Our docking cone stands above the spacecraft's deck on a round wall. Design that wall.

Datum: deck surface and docking axis. At the bottom, a 6061 ring 685.6 mm across and 8 high is screwed to the deck from below; your part must become one with it. At the top, the cone's lower edge starts at 85 mm height, 686 across on its inside and 691 on its outside. The cone is 3 mm 5052 sheet and is also joined for good. Cables and a latch mechanism fill the space within, so keep the inside open.

A docked client can tilt the cone with 2,500 N m. The joint must not work loose in vacuum over years of hot and cold. Four are needed each year.

A closed thin ring is the stiffest thing that fits between these two edges and leaves the middle free. I make it 690 outside, 686 inside and 85 high. The deck ring then slips in with 0.2 mm all round, and the cone's edge lands on the collar's top, so both joints can be welded.

The tilt spreads round the circle: 2,500 / (π × 0.344² × 0.002) = 3.4 MPa. Even weld-softened 5052 is far from its limit, so 2 mm is chosen for welding to a 3 mm cone without burning through, not for strength.

At four a year I cut a strip about 2.16 m long by laser, roll it and weld one seam. Turning it from a solid ring would waste nearly all the metal. 5052 rolls and welds well and matches the cone. The collar weighs about 1 kg and is nickel plated after welding.

CAD program (FreeCAD, mm):

```python
"""Collar."""

import FreeCAD as App
import Part
from FreeCAD import Vector

COLLAR_D, COLLAR_HEIGHT, COLLAR_T = 690, 85, 2

inner = COLLAR_D - 2 * COLLAR_T
outer = COLLAR_D

result = Part.makeCylinder(outer / 2, COLLAR_HEIGHT).cut(Part.makeCylinder(inner / 2, COLLAR_HEIGHT))
Part.show(result)
```
